Each side of a humanoid robot's torso frame is one part that holds the shoulder drive and ties waist to neck. From the shoulder axis, z up and y fore and aft: the drive's 72 mm body passes through, and its flange seats on the outer face with six M4 screws on 81 mm, reaching 8 mm in. The waist plate butts on the inner face with five M6 screws at z −244, y 0, ±28 and ±56; the neck plate with two M4 at z +55, y ±42. Trays screw onto the front and rear edges, at y ±70, with M4 at z −257 and −72. The side cover takes M4 at (±40, −42), (±48, +28) and (50, −269). The arm brings 160 N m about the axis and about 100 N m of tilt. One design should serve both sides; 400 a year.

Threads are wanted in the face and in both edges, with an accurate bore, so this is a milled plate: 6061-T6, 10 mm thick, anodised.

The thickness follows from the drive's screws, which reach 8 mm into it, twice their diameter. The 72 mm bore centres the drive. At 160 N m each of the six screws would carry 160 / 0.0405 / 6 = 660 N, which clamping friction can hold.

The plate is 140 mm wide, so that its edges are the trays' seats, and narrows from just below the shoulder axis. Two pockets go right through between waist and shoulder. They leave 14 mm rails, enough for the trays' 11 mm deep threads, and a 24 mm bridge under the bore.

The cover's holes are not symmetrical, so I drill the odd one on both sides of the middle. Turned half round, the same plate then fits the other shoulder.

The part in CadQuery (millimetres):

```python
"""Torso side. The left one; turned half round it is the right one. Here z counts from the floor, with the shoulder axis at 1372, and x from the robot's middle."""

import cadquery as cq

WAIST_Z, TORSO_FOOT = 1121, 1090  # the waist's output face, and the lower edge of the torso's frame
PITCH_Z, PITCH_X = 1372, 140  # the shoulder's pitch axis and its output face
SHOULDER_PCD, SHOULDER_M, SHOULDER_COUNT = 81, 4, 6
SHOULDER_GEAR, SHOULDER_FLANGE, SHOULDER_BODY = 31, 4, 72
LEAD_IN = 0.4

CLEAR = {4: 4.5, 6: 6.6}
SIDE_X = PITCH_X - (SHOULDER_GEAR + SHOULDER_FLANGE)
SIDE_Y = 70
NECK_PLATE_Z = 1432
FLANK_SCREWS = [(-40, 1330), (40, 1330), (-48, 1400), (48, 1400), (-50, 1103), (50, 1103)]

WAIST_PLATE_T, SIDE_T, NECK_PLATE_T = 14, 10, 10
INNER_X = SIDE_X - SIDE_T
WAIST_EDGE = [(y, WAIST_Z + WAIST_PLATE_T / 2) for y in range(-56, 57, 28)]
NECK_EDGE = [(y, NECK_PLATE_Z - NECK_PLATE_T / 2) for y in (-42, 42)]
TRAY_SCREWS = [(SIDE_X - SIDE_T / 2, z) for z in (1115, 1300)]
TRAY_TOP = 1335

half = [(SIDE_Y, TORSO_FOOT), (SIDE_Y, TRAY_TOP + 5), (52, NECK_PLATE_Z - 5), (50, NECK_PLATE_Z)]
piece = (
    cq.Workplane("YZ", origin=(INNER_X, 0, 0))
    .polyline(half + [(-y, z) for y, z in reversed(half)])
    .close()
    .extrude(SIDE_T)
)
piece = piece.edges("|X").edges("<Z").fillet(3)
piece = (
    piece.edges("|X")
    .edges(cq.selectors.BoxSelector((INNER_X - 1, -80, TRAY_TOP), (SIDE_X + 1, 80, NECK_PLATE_Z - 2)))
    .fillet(30)
)

# The bore for the shoulder module's housing, and the tapped holes round it.
piece = (
    piece.copyWorkplane(cq.Workplane("YZ", origin=(SIDE_X, 0, PITCH_Z)))
    .cskHole(SHOULDER_BODY, SHOULDER_BODY + 2 * LEAD_IN, 90)
    .copyWorkplane(cq.Workplane("YZ", origin=(SIDE_X, 0, PITCH_Z)))
    .polarArray(SHOULDER_PCD / 2, 0, 360, SHOULDER_COUNT)
    .hole(SHOULDER_M)
)

for low, high in ((1152, 1238), (1272, 1312)):
    pocket = (
        cq.Workplane("YZ", origin=(INNER_X, 0, (low + high) / 2))
        .rect(2 * 56, high - low)
        .extrude(SIDE_T)
        .edges("|X")
        .fillet(14)
    )
    piece = piece.cut(pocket)

for places, d in ((WAIST_EDGE, CLEAR[6]), (NECK_EDGE, CLEAR[4]), (FLANK_SCREWS, 4)):
    piece = (
        piece.copyWorkplane(cq.Workplane("YZ", origin=(SIDE_X, 0, 0)))
        .pushPoints(places)
        .hole(d)
    )

edge_holes = (
    cq.Workplane("XZ", origin=(0, SIDE_Y, 0))
    .pushPoints(TRAY_SCREWS)
    .circle(4 / 2)
    .extrude(11)
)
piece = piece.cut(edge_holes).cut(edge_holes.mirror("XZ"))

result = piece
```
